At the top of a model helicopter's mast, this part carries the 8 mm blade spindle in two rubber dampers, 13 mm across and 6 long. From the spindle's axis: the 9.96 mm mast ends 40 mm below, with an M3 cross bolt at 47. A 3 mm flybar crosses 31 mm below, square to the spindle, and tilts 15° each way. It hangs in a frame 10 mm thick with a window of 21 x 15.4 mm (along flybar, along spindle), pivoted on M3 screws in the hub, with pivot faces 15 mm apart. Two 2.5 mm guide pins point down at (5.6, 4.6) and (-5.6, -4.6) mm from the mast's axis. The grips' spacer rings start 17 mm from that axis. A button is screwed on top with M3. Thrust is 130 N either way, torque 7.2 N m. 1,000 a year.

One block has to join a crosswise barrel to an upright post, so it is milled from 6061-T6.

The barrel is 34 mm long and 21 across, which leaves 4 mm of wall round the damper seats. Between them the bore is 9.5 mm, so the spindle can rock in its rubber. The post measures 16 x 14 mm and fits the flybar frame's window even when that tilts.

The flybar passes through a slot 12 mm high and 5.4 wide. All the torque crosses it in two cheeks of 4.3 x 16 mm. Each takes 7,200 / 9.7 = 740 N; bent over the slot's height, that is 740 x 6 / 183 = 24 MPa. The cheeks also hold the pivot screws' threads.

Below the slot, the mast's bore is 14.5 mm deep, with the guide pins' holes beside it. The cross bolt loads the hub hardest: 7,200 / 12 = 600 N on each 2 mm wall, or 600 / (3 x 2) = 100 MPa, against a yield near 275.

CAD program (FreeCAD, mm):

```python
"""Rotor hub. About the spindle's middle: x along the flybar, y along the spindle."""

import math
import FreeCAD as App
import Part
from FreeCAD import Vector

Y = Vector(0, 1, 0)
Z = Vector(0, 0, 1)
LEAD = 0.3
SLIP = 0.03
BOND = 0.02
SHIM = 0.5  # how far each pivot boss stands out from the post
MAST_TOP = 341
MAST_SLIDE_D = 9.96
HUB_FOOT, HUB_U, HUB_V, HUB_BOLT_Z, BARREL_D, BARREL_L, HUB_CREST = 327, 16, 14, 334, 21, 34, 11
GUIDE_PIN = (5.6, 4.6)
GUIDE_PIN_D = 2.5
GUIDE_PIN_IN = 5
FLYBAR_Z = 350
SPINDLE_Z = 381
DAMPER_D = 13
DAMPER_L = 6
TEETER_V = HUB_V / 2 + SHIM  # the hub's two pivot bosses


def line(a, b):
    return Part.LineSegment(a, b).toShape()


def arc(a, b, c):
    return Part.Arc(a, b, c).toShape()


def slab(edges, width):
    """Extrudes an outline in the xz plane to both sides."""
    face = Part.Face(Part.Wire(edges))
    face.translate(Vector(0, -width / 2, 0))
    return face.extrude(Vector(0, width, 0))


def taper_arm(length, root, tip):
    """A lever's arm from a round root at the origin to a round tip."""
    lean = math.asin((root - tip) / length)
    s, c = math.sin(lean), math.cos(lean)
    root_r, root_l = Vector(root * c, 0, root * s), Vector(-root * c, 0, root * s)
    tip_r, tip_l = Vector(tip * c, 0, length + tip * s), Vector(-tip * c, 0, length + tip * s)
    return [
        arc(root_r, Vector(0, 0, -root), root_l),
        line(root_l, tip_l),
        arc(tip_l, Vector(0, 0, length + tip), tip_r),
        line(tip_r, root_r),
    ]


def post(r, u, bottom, radius):
    """The post's outline up to the barrel's middle, its inside corners rounded for the cutter."""
    x = u / 2 + radius
    z = -math.sqrt((r + radius) ** 2 - x ** 2)
    turn = math.atan2(-z, x)  # where the blend meets the barrel, below the x axis
    sides = []
    for s in (1, -1):
        meet = Vector(s * r * math.cos(turn), 0, -r * math.sin(turn))
        side = Vector(s * u / 2, 0, z)
        sides.append([
            arc(Vector(s * r, 0, 0), Vector(s * r * math.cos(turn / 2), 0, -r * math.sin(turn / 2)), meet),
            arc(meet, Vector(s * (x - radius * math.cos(turn / 2)), 0, z + radius * math.sin(turn / 2)), side),
            line(side, Vector(s * u / 2, 0, bottom)),
        ])
    right, left = sides
    top = line(Vector(-r, 0, 0), Vector(r, 0, 0))
    base = line(Vector(u / 2, 0, bottom), Vector(-u / 2, 0, bottom))
    return [top] + right + [base] + left[::-1]


def rod(at, way, d, length):
    return Part.makeCylinder(d / 2, length, at, way)


def seat(at, way, d, depth, lead=LEAD):
    """A bearing seat with its lead-in."""
    mouth = Part.makeCone(d / 2 + lead, d / 2, lead, at, way)
    return mouth.fuse(rod(at + way * lead, way, d, depth - lead))


def guide_pins():
    """The washout's two guide pins, in the hub's axes."""
    x, y = GUIDE_PIN
    return [Vector(x, y, 0), Vector(-x, -y, 0)]


foot, flybar = HUB_FOOT - SPINDLE_Z, FLYBAR_Z - SPINDLE_Z

part = slab(taper_arm(HUB_CREST, BARREL_D / 2, 2), BARREL_L)
part = part.cut(Part.makeBox(BARREL_D, 2 * BARREL_L, 10, Vector(-BARREL_D / 2, -BARREL_L, HUB_CREST)))  # the button's seat
part = part.fuse(slab(post(BARREL_D / 2, HUB_U, foot, 6), HUB_V)).removeSplitter()
part = part.fuse(rod(Vector(0, -TEETER_V, flybar), Y, 4.4, 2 * TEETER_V)).removeSplitter()

window = Part.makeBox(2 * HUB_U, 5.4, 12, Vector(-HUB_U, -2.7, flybar - 6))
window = window.makeFillet(2.6, [e for e in window.Edges if e.BoundBox.XLength > HUB_U])

cuts = [
    rod(Vector(0, -BARREL_L / 2, 0), Y, 9.5, BARREL_L),
    window,
    seat(Vector(0, 0, foot), Z, MAST_SLIDE_D + SLIP, MAST_TOP - HUB_FOOT + 0.5),
    rod(Vector(0, -HUB_V, HUB_BOLT_Z - SPINDLE_Z), Y, 3.1, 2 * HUB_V),
    rod(Vector(0, 0, 0), Z, 3, HUB_CREST),
    rod(Vector(0, -HUB_V, flybar), Y, 3, 2 * HUB_V),
]
for s, pin in zip((1, -1), guide_pins()):
    cuts.append(seat(Vector(0, s * BARREL_L / 2, 0), Vector(0, -s, 0), DAMPER_D, DAMPER_L))
    cuts.append(rod(pin + Vector(0, 0, foot), Z, GUIDE_PIN_D + BOND, GUIDE_PIN_IN + 0.6))
for tool in cuts:
    part = part.cut(tool)

result = part.removeSplitter()
Part.show(result)
```
